Please design the bracket that carries a satellite antenna at the tip of a boom. The boom is a square aluminium tube, 20 mm outside with a 1.5 mm wall.

Datum is the tube's end, on its axis. The antenna weighs 150 g and has a flat 90 mm flange, whose underside must lie 20 mm above the axis, with its centre 19 mm beyond the tube's end. A cable gland, 10 mm across and 10 mm long, points down from that centre. Two M3 threads lie 16 mm either side of it, across the boom.

The lead runs back into the tube, and its plug needs a 10 mm passage. The tube has one 4.5 mm hole in its lower wall, 27 mm from the end. The bracket must come off with one screw there, and sit without rattling.

Outdoors, -40 to +55 °C, wind and the odd knock. 80 a year.

The 10 mm passage leaves little material inside a 17 mm bore, and a thread must fit there too. That calls for metal: 6061-T6, milled standing from bar in two set-ups and anodised.

A shank, 16.8 mm square and 34 mm long, plugs into the tube. It is set 0.1 mm low, on the tube's lower wall, where the screw pulls it; that takes out the upright play, and friction there holds it sideways. The passage runs 1.5 mm above the axis. This leaves 1.8 mm of wall on top but 5 mm below, enough for the M4 thread.

In front, a stem 24 mm wide and 13 mm long covers the tube's end and rises to a plate, 40 × 32 × 6 mm. The plate has a 10.2 mm hole for the gland and two 3.4 mm holes for the antenna's screws. The stem ends 1 mm short of the gland, so the lead can bend down and back into the passage. Radii of 4.2 mm ease the corners under the plate.

The model, in OpenSCAD:

```openscad
// Antenna mount.

$fn = 96;

CLEAR_3 = 3.4;
BOND = 0.1;  // play between two machined faces that are bonded or slide
TUBE_SEAT = 0.2;
LEAD = 0.3;  // half the chamfer on the shank's end
BOOM_ANGLE = 30;
ANTENNA_SPAN = 2004;
ANTENNA_R = round(ANTENNA_SPAN / 2 / cos(BOOM_ANGLE));
BOOM_INNER_W = 20;
BOOM_WALL = 1.5;
BOOM_CORNER = 2;
BOOM_END = 1138;
GNSS_Z = 20;
GNSS_GLAND_D = 10;
GNSS_HOLES = 32;
MOUNT_L = 32;
MOUNT_W = 40;
MOUNT_T = 6;
MOUNT_STEM_L = 13;
MOUNT_STEM_W = 24;
MOUNT_CORNER = 4.2;
MOUNT_SHANK_L = 34;
MOUNT_SCREW_X = -27;
MOUNT_LEAD_Z = 1.5;
EPS = 0.01;

C = 2 * LEAD;
BOOM_SHANK_W = BOOM_INNER_W - 2 * BOOM_WALL - TUBE_SEAT;
SLIDER_BORE = 10;  // passes an SMA plug
GNSS_SEAT = [ANTENNA_R - BOOM_END, 0, GNSS_Z];

// Drills down from the origin, through both faces.
module drill(d, depth) {
    translate([0, 0, -depth - EPS])
        cylinder(d = d, h = depth + 2 * EPS);
}

// Extrudes a YZ profile along x.
module along_x(from, to) {
    translate([from, 0, 0])
        rotate([90, 0, 90])
            linear_extrude(to - from)
                children();
}

module stem_section() {
    plate_z = GNSS_Z - MOUNT_T;
    r = MOUNT_CORNER;

    hull() {
        for (side = [-1, 1])
            translate([side * (MOUNT_STEM_W / 2 - r), r - MOUNT_STEM_W / 2])
                circle(r);
        translate([-MOUNT_STEM_W / 2, 0])
            square([MOUNT_STEM_W, plate_z + MOUNT_T / 2]);
    }

    // fillets under the plate
    for (side = [0, 1])
        mirror([side, 0])
            difference() {
                translate([MOUNT_STEM_W / 2 - 1, plate_z - r])
                    square([r + 1, r + 1]);
                translate([MOUNT_STEM_W / 2 + r, plate_z - r])
                    circle(r);
            }
}

module shank_section(inset = 0) {
    translate([0, -TUBE_SEAT / 2])
        offset(r = BOOM_CORNER - inset)
            square(BOOM_SHANK_W - 2 * BOOM_CORNER, center = true);
}

// Plugs into the inner boom and holds the antenna clear above it; the lead
// runs through its stem. Origin at the boom's end.
module antenna_mount() {
    difference() {
        union() {
            translate([0, -MOUNT_W / 2, GNSS_Z - MOUNT_T])
                cube([MOUNT_L, MOUNT_W, MOUNT_T]);
            along_x(0, MOUNT_STEM_L)
                stem_section();
            // it lies on the tube's lower wall, where its screw pulls it
            hull() {
                along_x(-MOUNT_SHANK_L, 0)
                    shank_section(C);
                along_x(C - MOUNT_SHANK_L, 1)
                    shank_section();
            }
        }

        translate([MOUNT_STEM_L, 0, MOUNT_LEAD_Z])
            rotate([0, 90, 0])
                drill(SLIDER_BORE, MOUNT_STEM_L + MOUNT_SHANK_L);

        translate(GNSS_SEAT) {
            drill(GNSS_GLAND_D + 2 * BOND, MOUNT_T);
            for (side = [-1, 1])
                translate([0, side * GNSS_HOLES / 2, 0])
                    drill(CLEAR_3, MOUNT_T);
        }

        translate([MOUNT_SCREW_X, 0, -BOOM_INNER_W / 2])
            rotate([180, 0, 0])
                drill(4, BOOM_INNER_W / 2);
    }
}

antenna_mount();
```
